Mount a camera on a robot's tool face so that the lens looks straight along the tool axis. The tool face is the datum: ISO 9409-1-31.5-4-M5, with a 20 mm recess (a screw head in it ends 1.8 mm below the face), four M5 threads on 31.5 mm and a 5 mm dowel on that circle.

The camera is 52 mm square and 50 mm long, and its body begins 20 mm ahead of the face. Behind it a connector reaches back to 12 mm. Its foot, 26 mm below the axis, has a 1/4-20 thread 7 mm deep at 45 mm, for a screw 12.7 mm long, and a 3 mm pin hole at 31 mm. A 9 mm socket leaves the foot downward, 19 mm to one side, at 42 mm. Camera and lens weigh 275 g, centred about 60 mm out. The arm turns it every way up. One a year.

The picture is only as steady as this part, so I mill it from one piece of 6061: a plate on the tool face and a shelf under the camera. The plate is 6 mm thick. With M5 heads on it, it stays 1 mm behind the camera's connector. A 1.5 mm spigot and the dowel hole bring the camera back to the same place after it has been off.

The shelf is 7 mm thick, so the 12.7 mm screw goes 5.7 mm into a thread 7 mm deep and cannot bottom. It is 28 mm wide, because the socket beside it begins 14.5 mm from the middle. With 2.7 N acting 54 mm from the plate, the shelf bends by about 0.003 mm, which no picture will show. A pressed 3 mm pin stops the camera from twisting on its single screw. Anodised black, so that it throws no light into the lens.

CAD program (build123d, mm):

```python
"""Camera bracket. The tool face is z = 0, z runs along the lens, and the camera's up is +x."""

from math import cos, radians, sin
from build123d import *

TOOL_PCD = 31.5
TOOL_PILOT = 20
CAMERA_W = 52
CAMERA_TO = 70
CAMERA_SCREW = 45
CAMERA_PIN = 31
FIT = 0.04  # taken off a spigot
THREAD = {2: (0.4, 2.4, 4.2), 2.5: (0.45, 2.9, 5), 3: (0.5, 3.4, 6), 4: (0.7, 4.5, 8), 5: (0.8, 5.5, 9.5), 6: (1, 6.6, 11), 8: (1.25, 9, 15)}
UP = (0, 0, 1)
REAR = (1, 0, 0)
FAR = (0, 1, 0)
BELOW = (Align.CENTER, Align.CENTER, Align.MAX)
CUT = Mode.SUBTRACT


def spot(x, y, z, way=UP, along=None):
    """A place on a face; its z axis points out of the material."""
    return Plane((x, y, z), x_dir=along or (FAR if abs(way[0]) > 0.9 else Vector(REAR) - Vector(way) * way[0]), z_dir=way).location


def circle(pcd, count, z, way=UP, start=0):
    turns = [radians(start + 360 * k / count) for k in range(count)]
    return [spot(pcd / 2 * cos(a), pcd / 2 * sin(a), z, way) for a in turns]


def drill(spots, d, depth):
    with Locations(*spots):
        Cylinder(d / 2, depth, align=BELOW, mode=CUT)


def clear(spots, m, depth, sink=0):
    """Clearance holes for a screw, counterbored by sink."""
    drill(spots, THREAD[m][1], depth)
    if sink:
        drill(spots, THREAD[m][2], sink)


def block(x0, x1, y0, y1, z0, z1, mode=Mode.ADD):
    with Locations(((x0 + x1) / 2, (y0 + y1) / 2, (z0 + z1) / 2)):
        Box(abs(x1 - x0), abs(y1 - y0), abs(z1 - z0), mode=mode)


def prism(corners, z0, z1, plane=Plane.XY, mode=Mode.ADD):
    """A polygon, extruded; a corner's third number is its radius."""
    with BuildSketch(mode=Mode.PRIVATE) as outline:
        Polygon(*[c[:2] for c in corners], align=None)
        for c in corners:
            if len(c) > 2:
                fillet(outline.vertices().sort_by_distance((*c[:2], 0))[0], c[2])
    extrude(plane.offset(z0) * outline.sketch_local, z1 - z0, dir=plane.z_dir, mode=mode)


def turned(*corners, mode=Mode.ADD):
    """A section of (diameter, z) corners, revolved about z; a corner's third number is its chamfer."""
    points, section = [Vector(c[0] / 2, c[1]) for c in corners], []
    for k, (c, p) in enumerate(zip(corners, points)):
        beside = (points[k - 1], points[(k + 1) % len(points)])
        section += [p + (q - p).normalized() * c[2] for q in beside] if len(c) > 2 else [p]
    with BuildSketch(mode=Mode.PRIVATE) as outline:
        Polygon(*section, align=None)
    revolve(Plane.XZ * outline.sketch_local, Axis.Z, mode=mode)


shelf = -CAMERA_W / 2
with BuildPart() as part:
    prism([(22, -22, 10), (22, 22, 10), (shelf - 7, 22, 4), (shelf - 7, -22, 4)], 0, 6)
    block(shelf - 7, shelf, -14, 14, 6, CAMERA_TO - 12)
    turned((0, 0), (TOOL_PILOT - FIT, 0), (TOOL_PILOT - FIT, -1.5, 0.3), (0, -1.5))
    clear(circle(TOOL_PCD, 4, 6, start=45), 5, 6)
    drill([spot(TOOL_PCD / 2, 0, 6)], 5.02, 6)
    drill([spot(shelf, 0, CAMERA_SCREW, REAR)], 6.6, 7)
    drill([spot(shelf, 0, CAMERA_PIN, REAR)], 2.98, 7)

result = part.part
```
